- Lines the hollow middle of a robot's base joint, so that the joint's grease stays off the cables. It stands still while the joint turns round it.
- Datum: the top of the base's deck, heights upward.
- Seat: a 70 mm bore in the deck, 8.2 mm deep, with a 48 mm hole below. The reducer's spigot fills the top 4 mm of that bore.
- A gear with a 52 mm hole turns round the tube at about 700 rpm.
- A 50 mm shaft seal in the turning part runs on it; its lip touches at about 111 mm.
- A rubber grommet begins at 126 mm.
- Three cables of 18, 10 and 8 mm pass inside, in a circle of 42 mm, and twist with the joint.
- 300 a year.

The seal wants a 50 mm running surface, and that also passes the 52 mm gear with 1 mm all round. A 44 mm bore leaves 3 mm of wall and clears the 42 mm bundle. I turn it from C45 and grind it where the seal runs; a lip wears quickly on a turned surface.

The foot is a flange of 70.08 mm, pressed into the 70 mm bore, so it needs no screws. It is 4.1 mm thick. With the spigot's 4 mm above it, 0.1 mm is left in the 8.2 mm seat, so the reducer sits on the deck and not on the tube.

The top ends at 124 mm, well past the lip and 2 mm short of the grommet. All open edges have a 0.5 mm chamfer, which spares the cables inside. It is too small to open the seal's lip, so the seal goes on over a tapered fitting sleeve.

The model, in build123d:

```python
"""Cable tube."""

import math
from typing import NamedTuple
from build123d import *

LEAD_IN = 0.5
SMALLEST_BORED = 15
TIGHT = 0.08
SEAL_RAMP = 1.5, 4  # the cone that opens a seal's lip: height, length


class Turned(NamedTuple):
    """Steps (diameter, end) of the outside and the bore of a round piece, from z = start. A seal is pushed onto the diameter land."""
    start: float
    outside: list
    inside: list = []
    land: float = 0


class Reducer(NamedTuple):
    """Heights count from the seat of the case's flange toward the output."""
    outer: int
    flange: int
    circle: int
    body: int
    below: float
    output: int
    height: int
    pilot: int


J1_UNIT = Reducer(222, 24, 208, 176, 8, 144, 54, 70)
TUBE_SEAL = (50, 72, 8)
CABLE_TUBE = Turned(-8.2, [(J1_UNIT.pilot + TIGHT, -4.1), (TUBE_SEAL[0], 124)], [(44, 124)])


def outline(corners, inset=0):
    """A face through corners (x, y) or (x, y, radius). inset moves the sides of an anticlockwise outline inward."""
    points, bends = [Vector(*c[:2]) for c in corners], []
    for k, corner in enumerate(corners):
        a, b = (points[k - 1] - points[k]).normalized(), (points[(k + 1) % len(points)] - points[k]).normalized()
        point = points[k] + (a + b) * (inset / b.cross(a).Z if inset else 0)
        radius, half = corner[2] if len(corner) > 2 else 0, math.acos(max(a.dot(b), -1)) / 2
        if radius:
            crown = point + (a + b).normalized() * (radius / math.sin(half) - radius)
            bends.append([point + a * radius / math.tan(half), crown, point + b * radius / math.tan(half)])
        else:
            bends.append([point])
    edges = []
    for bend, after in zip(bends, bends[1:] + bends[:1]):
        edges += [Edge.make_three_point_arc(*bend)] if len(bend) > 1 else []
        edges.append(Edge.make_line(bend[-1], after[0]))
    face = Face(Wire(edges))
    return face if face.normal_at().Z > 0 else -face


def stepped(start, steps, sign, land=0):
    """Points (radius, z) along the outside (sign 1) or the bore (-1) of a turned piece, with a lead-in on each open edge."""
    points = []
    for k, (diameter, end) in enumerate(steps):
        r = diameter / 2
        drilled = sign < 0 and diameter < SMALLEST_BORED
        first, last = (not drilled and (not 0 <= n < len(steps) or sign * (diameter - steps[n][0]) > 4 * LEAD_IN) for n in (k - 1, k + 1))
        points += [(r - sign * LEAD_IN, start), (r, start + LEAD_IN)] if first else [(r, start)]
        height, length = SEAL_RAMP if diameter == land else (LEAD_IN, LEAD_IN)
        points += [(r, end - length), (r - sign * height, end)] if last else [(r, end)]
        start = end
    return points


def half_section(piece):
    bore = stepped(piece.start, piece.inside, -1) or [(0, piece.start), (0, piece.outside[-1][1])]
    return outline(stepped(piece.start, piece.outside, 1, piece.land) + bore[::-1]).moved(Plane.XZ.location)


with BuildPart() as tube:
    revolve(half_section(CABLE_TUBE), Axis.Z)

result = tube.part
```
